- Front half of a toy robot's right shoulder block, which carries arm and shield.
- Datum: shoulder axis, at the robot's middle plane; (out, up) in mm. The torso's flank ends at 33.3 out.
- Back half: meets on the axis; brings 2.3 mm tapping screws at (44, 20) and (51.5, 1).
- Shoulder shaft: 10 mm, with a 10 × 1.5 O-ring at 36.6 out and a 15 mm flange from 37.6 to 40.8.
- Arm: 14 mm long eye, front bore 5.2 mm, swinging about (51.5, 1) on a 4.5 × 1.5 O-ring. Its 17 mm tube must stop at 16° and 42° from upright.
- Shield: post 8.2 × 13.2 at (62.7, 18.2), 2 mm behind the axis, leaning 55.6°, with four corner hooks, each 1.1 mm wide, behind a neck 5.6 mm long.
- Front panel: pegs of 2.2 mm at (46.8, 13.5) and (44.2, 0).
- Pull: 90 N on hand or shield, also at the shield's rim, 28 mm from the post's middle. 100,000 a year.

Shaft, arm and shield can all be laid in from behind before the back half closes. That lets one ABS moulding, drawn forward, hold them without clips.

A rib seat round the shaft has a 12.4 mm recess that squeezes the O-ring to 1.2 mm, so a forced arm slips. The shaft's flange sits behind the seat. A straight 90 N outward bears on the ring between 12.4 and 15 mm, 56 mm² over both halves, or 1.6 MPa.

The 4.8 mm boss for the screw at (51.5, 1) is also the arm's pivot. Two gussets, 0.95 mm at the free edge, steady it, and one keeps the eye in the middle. Its strength under a pulled arm is to be tested. The ends of the slot below stop the arm's tube at 16° and 42°.

Walls 1.3 mm thick reach in beside the shield's neck, and its hooks pull against them. With four corner hooks, a straight 90 N puts 16 MPa on their faces of 1.1 × 1.3 mm. At the rim the same pull tips the post about its far edge: 90 × 33.5 / 10.4 = 290 N on two hooks, or about 100 MPa, where ABS yields near 40, and the shield would tear out. So the shield's designer is asked to run the hooks along the full 13.2 mm of the post, which brings this down to 17 MPa; the walls of both halves reach that far, with room behind them for the longer hooks. But the post is hollow: 290 N over 13.2 mm is 22 N per mm of hook, 1.3 mm off the middle of a side 1.1 mm thick, and would bend that side at 6 × 22 × 1.3 / 1.1² = 140 MPa. So the shield's designer is also asked for two webs, 1 mm thick, that cross the hollow from side to side and tie the hooks together. Without both changes the shield fails this pull. Whether the shoulder's walls stand the bending from it is still to be tested. The skin is 1.2 mm and steps inward behind the panel's recess, which would otherwise thin it.

The part in CadQuery (millimetres):

```python
"""Right shoulder front.

Drawn as the left one and mirrored at the end. Until then x runs outward from the robot's middle plane; y runs backward
from the seam, and z up from the floor, with the shoulder axis at z = 164. The lens is the front panel.
"""

import math
import cadquery as cq

SKIN = 1.2  # wall of the large shells
RIB = 1.3
FIN = 0.95  # free edge of a rib behind a glossy skin: the least that fills
DRAFT = 1.5
RIB_DRAFT = 0.6
FAR = 45  # beyond every wall
PILOT_D = 1.9
PILOT_DEPTH = 20.5
BOSS_D = 4.8
SPIGOT_D = 3.9
SPIGOT_H = 0.8
SHOULDER = (0, 164)
RING_CORD = 1.5  # friction rings
RING_GROOVE = 1.9
RING_SQUEEZE = 0.3
# x, bottom, top, front, fullness
BLOCK = [(33.8, 149, 181.5, -18.5, 2.6), (37, 146.3, 186, -22.6, 2.5), (43, 144.5, 190.6, -25.6, 2.4), (50, 146, 191.6, -24.6, 2.3),
         (57, 150, 189.5, -20.5, 2.3), (62.5, 156, 184, -14.5, 2.3), (65.6, 162, 177, -7.5, 2.2)]
BLOCK_DROOP = -5  # how far the fullest line lies above the middle
BLOCK_TRIM = [(25, 135), (34.3, 135), (67.8, 169.6), (47, 200), (25, 200)]
LENS = [(39.4, 184.6, 6.4), (39.2, 166, 30), (39.8, 155.6, 3.2), (46, 155.6, 3.6), (51.2, 168, 40), (54.2, 184.6, 6.4)]
LENS_SUNK = 0.5
LENS_PEGS = [(46.8, 177.5), (44.2, 164)]
LENS_PEG_D = 2.2
LENS_REACH = (-11, -30)
ARM_PIVOT = (51.5, 165)  # the upper arm swings sideways on this screw's post
BLOCK_SCREWS = [(44, 184), ARM_PIVOT]
SHAFT_D = 10
SHAFT_FLANGE_X = 37.6
ARM_SLOT = (8.35, 10.2)  # half width, half depth
ARM_SWING = (16, 42)  # from upright, between the ends of the slot
ARM_GUSSET = 8
RING_X = 36.6
RING_SEAT_HALF = 7.8
SHIELD_AT = (62.7, 2, 182.2)
SHIELD_LEAN = 55.6
SHIELD_POST = (8.2, 13.2)
SHIELD_SEAT = -2.7
SHIELD_PLUG = -10.5
SHIELD_HOOK = -8.3
ARM_DROP = 20.5  # from the pivot to the elbow
ARM_EYE = (10.4, 14, 4.2)  # diameter, length, the tube's end under its axis


def tan(angle):
    return math.tan(math.radians(angle))


def running(steps):
    """The distance covered before the first step and after each one."""
    run = [0]
    for step in steps:
        run.append(run[-1] + step)
    return run


def step_at(run, s):
    """The number of the step that holds the distance s."""
    return sum(r <= s for r in run) - 1


def oblong(u0, u1, v0, v1):
    return [(u0, v0), (u1, v0), (u1, v1), (u0, v1)]


def outline(points, y, inset=0):
    """A closed wire through convex corners (x, z), each with its radius, drawn in by inset."""
    place = lambda p: cq.Vector(p.real, y, p.imag)
    corners = []
    for before, here, after in zip(points[-1:] + points[:-1], points, points[1:] + points[:1]):
        p = complex(*here[:2])
        a, b = ((complex(*q[:2]) - p) / abs(complex(*q[:2]) - p) for q in (before, after))
        half = math.acos(max(-1, min(1, (a.conjugate() * b).real))) / 2
        middle = (a + b) / abs(a + b)
        p += middle * inset / math.sin(half)
        if len(here) > 2:
            r = max(here[2] - inset, 0.1)
            corners.append([p + a * r / math.tan(half), p + middle * r * (1 / math.sin(half) - 1), p + b * r / math.tan(half)])
        else:
            corners.append([p])
    edges = []
    for corner, following in zip(corners, corners[1:] + corners[:1]):
        if len(corner) > 1:
            edges.append(cq.Edge.makeThreePointArc(*map(place, corner)))
        edges.append(cq.Edge.makeLine(place(corner[-1]), place(following[0])))
    return cq.Wire.assembleEdges(edges)


def pad(points, start, end, draft=1, inset=0):
    """An outline raised along y from start to end. It narrows by the draft."""
    narrow = inset + tan(draft) * abs(end - start)
    return cq.Solid.makeLoft([outline(points, start, inset), outline(points, end, narrow)], True)


def turned(profile, at):
    """A profile of (radius, y) revolved about the line along y through at."""
    return cq.Workplane("XY", origin=(at[0], 0, at[1])).polyline(profile).close().revolve(360, (0, 0), (0, 1))


def peg(at, diameter, start, end, draft=RIB_DRAFT):
    """A round boss or hole of that diameter at start. It narrows toward end by the draft."""
    return turned([(0, start), (diameter / 2, start), (diameter / 2 - tan(draft) * abs(end - start), end), (0, end)], at)


def rib(points, start=-2):
    """A rib that grows from the half shell's wall; start is its free edge, measured from the seam."""
    return pad(points, -start, -FAR, -RIB_DRAFT)


def flowing(rows):
    """Rows at fine, even steps on curves that pass through the given ones and never overshoot them."""
    steps = [math.hypot(b[0] - a[0], max(abs(v - u) for u, v in zip(a[1:4], b[1:4]))) for a, b in zip(rows, rows[1:])]
    rates = [[(v - u) / h for u, v in zip(a, b)] for a, b, h in zip(rows, rows[1:], steps)]
    slopes = [rates[0], *([2 * p * q / (p + q) if p * q > 0 else 0 for p, q in zip(a, b)] for a, b in zip(rates, rates[1:])), rates[-1]]
    run, fine = running(steps), []
    for i in range(801):
        s = run[-1] * i / 800
        k = min(step_at(run, s), len(steps) - 1)
        t, h = (s - run[k]) / steps[k], steps[k]
        fine.append([(1 + 2 * t) * (1 - t) ** 2 * a + t * (1 - t) ** 2 * h * p + t * t * (3 - 2 * t) * b + t * t * (t - 1) * h * q
                     for a, b, p, q in zip(rows[k], rows[k + 1], slopes[k], slopes[k + 1])])
    return fine


def arch(row, seam, lean, shear, droop, count=14):
    """One half section, from seam to seam over its crown; its flanks lean in for draft."""
    along, a0, a1, crown, full = row
    high, half = crown - seam, (a1 - a0) / 2
    lean = min(lean * abs(high), 0.5 * half)
    fine = []
    for k in range(241):
        turn = math.pi * (1 - math.cos(k * math.pi / 120)) / 4 if k <= 120 else math.pi * (3 + math.cos(k * math.pi / 120)) / 4
        rise = abs(math.sin(turn)) ** (2 / full) if 0 < k < 240 else 0
        fine.append(complex((half - lean * rise) * math.copysign(abs(math.cos(turn)) ** (2 / full), math.cos(turn)) + droop * half * rise ** 2,
                            high * rise))
    run = running(abs(b - a) for a, b in zip(fine, fine[1:]))
    marks = [(step_at(run, s), s) for s in (run[-1] * k / count for k in range(1, count))]
    points = [fine[0], *(fine[i] + (fine[i + 1] - fine[i]) * (s - run[i]) / (run[i + 1] - run[i]) for i, s in marks), fine[-1]]
    points = [cq.Vector(along + shear * abs(p.imag), seam + p.imag, a0 + half + p.real) for p in points]
    ways = [cq.Vector(way * shear * abs(high), way * high, -lean).normalized() * (run[-1] / count) for way in (1, -1)]
    crest = cq.Edge.makeSpline(points, tangents=ways, parameters=list(range(count + 1)), scale=False)
    return cq.Wire.assembleEdges([crest, cq.Edge.makeLine(points[-1], points[0])])


def block(wall=0, count=14):
    """The front half of the flowing body.
    With a wall it is the room inside, which reaches past the seam."""
    fine = flowing(BLOCK)
    first, last = BLOCK[0][0], BLOCK[-1][0]
    kept = [i for i, r in enumerate(fine) if first + wall - 1e-6 <= r[0] <= last - wall + 1e-6]
    wires = []
    for k in range(count):
        i = kept[round(k * (len(kept) - 1) / (count - 1))]
        row, a, b = list(fine[i]), fine[max(i - 30, 0)], fine[min(i + 30, 800)]
        steep = [min(math.hypot(1, (b[j] - a[j]) / (b[0] - a[0])), 3) for j in (1, 2, 3)]
        row[1:4] = row[1] + wall * steep[0], row[2] - wall * steep[1], row[3] + wall * steep[2]
        shear = tan(DRAFT) * (1 - 2 * (row[0] - first) / (last - first))
        wires.append(arch(row, 1 if wall else 0, tan(DRAFT) * max(steep[:2]), shear, BLOCK_DROOP / 23))
    return cq.Solid.makeLoft(wires)


def trimmed_block(wall=0):
    return cq.Workplane(obj=block(wall)).intersect(pad(BLOCK_TRIM, 2, -30, inset=wall))


def lens_recess(inset, depth):
    """What the sunken lens takes from the body, down to that depth under its surface."""
    return cq.Workplane(obj=pad(LENS, *LENS_REACH, -1, inset)).cut(cq.Workplane(obj=block(depth)))


def depth_to(room, at):
    """How far a room reaches from the seam at that place."""
    line = cq.Edge.makeLine(cq.Vector(at[0], 0, at[1]), cq.Vector(at[0], -FAR, at[1]))
    return max(-v.Y for v in line.intersect(room.val()).Vertices())


def spigot(at):
    return peg(at, SPIGOT_D, -0.5, SPIGOT_H, 3)


def pilot(at, depth):
    mouth, floor = SPIGOT_H, -min(depth, PILOT_DEPTH)
    return turned([(0, mouth + 1), (PILOT_D / 2 + 0.2, mouth + 1), (PILOT_D / 2 + 0.2, mouth), (PILOT_D / 2, mouth - 0.3),
                   (PILOT_D / 2 - tan(0.5) * abs(floor - mouth), floor), (0, floor)], at)


SHIELD_PLACE = cq.Location(SHIELD_AT, (0, 1, 0), SHIELD_LEAN)


def elbow_at(spread):
    """The elbow's place with the arm swung out so far; z runs up the upper arm."""
    return cq.Location((ARM_PIVOT[0], 0, ARM_PIVOT[1]), (0, 1, 0), -spread) * cq.Location((0, 0, -ARM_DROP))


def shaft_hole(diameter, start, end):
    return cq.Workplane("YZ", origin=(start, *SHOULDER)).circle(diameter / 2).extrude(end - start)


def block_notches():
    """Openings across the seam: shoulder shaft, its friction ring, upper arm and shield post."""
    wide, deep = ARM_SLOT
    slot = (
        cq.Workplane("XY")
        .polyline([(wide + 0.2, 0), (wide, deep), (-wide, deep), (-wide - 0.2, 0), (-wide, -deep), (wide, -deep)])
        .close()
        .extrude(ARM_DROP - ARM_EYE[2] - 0.3)
        .edges("|Z and (>Y or <Y)")
        .fillet(2)
    )
    w, l = SHIELD_POST[0] / 2 + 0.05, SHIELD_POST[1] / 2 + 0.15
    post = (
        cq.Workplane("XY", origin=(0, 0, SHIELD_PLUG - 0.2))
        .polyline([(w + 0.1, -SHIELD_AT[1]), (w, l), (-w, l), (-w - 0.1, -SHIELD_AT[1]), (-w, -l), (w, -l)])
        .close()
        .extrude(0.2 - SHIELD_PLUG)
    )
    return [shaft_hole(SHAFT_D + 0.3, BLOCK[0][0] - 2, SHAFT_FLANGE_X + 1),
            shaft_hole(SHAFT_D + 2 * (RING_CORD - RING_SQUEEZE), RING_X - RING_GROOVE / 2, SHAFT_FLANGE_X + 0.5),
            *(cq.Workplane(obj=slot.val().moved(elbow_at(spread))) for spread in ARM_SWING),
            cq.Workplane(obj=post.val().moved(SHIELD_PLACE))]


def lens_holes():
    return [peg(at, LENS_PEG_D + 0.4, LENS_REACH[0] - 3, LENS_REACH[1]) for at in LENS_PEGS]


hollow = trimmed_block(SKIN)
room = hollow.cut(lens_recess(-0.9, SKIN + LENS_SUNK))  # the wall steps in behind the sunken lens
room = room.cut(rib(oblong(BLOCK[0][0] - 3, SHAFT_FLANGE_X - 0.3, SHOULDER[1] - RING_SEAT_HALF, SHOULDER[1] + RING_SEAT_HALF)))  # friction seat
# One gusset keeps the arm's eye in the middle of its post, the other ties the post to the wall beside the slot
for reach, edge in ((ARM_DROP + ARM_GUSSET, ARM_EYE[1] / 2 + 0.1), (0, ARM_SLOT[1] + 0.3)):
    room = room.cut(rib(oblong(-FIN / 2, FIN / 2, ARM_DROP, reach), edge).moved(elbow_at(sum(ARM_SWING) / 2)))
cheek, hook = SHIELD_POST[0] / 2 + 0.1, SHIELD_HOOK + 0.15
socket = [rib(oblong(s * cheek, s * (cheek + RIB), hook, SHIELD_SEAT)) for s in (1, -1)]
socket.append(rib(oblong(-cheek - 0.5, cheek + 0.5, hook + 0.1, hook + 0.1 + FIN), SHIELD_POST[1] / 2 + 0.1 - SHIELD_AT[1]))
for wall in socket:  # the shield's socket
    room = room.cut(wall.translate(cq.Vector(0, -SHIELD_AT[1], 0)).moved(SHIELD_PLACE))
for at in BLOCK_SCREWS:
    room = room.cut(peg(at, BOSS_D, 2, -FAR, -RIB_DRAFT))

shell = trimmed_block().cut(lens_recess(-0.05, LENS_SUNK + 0.08)).cut(room)
for at in BLOCK_SCREWS:
    shell = shell.union(spigot(at))
pilots = [pilot(at, depth_to(hollow, at) - 0.5) for at in BLOCK_SCREWS]
for hole in lens_holes() + block_notches() + pilots:
    shell = shell.cut(hole)

result = shell.mirror("YZ")
```
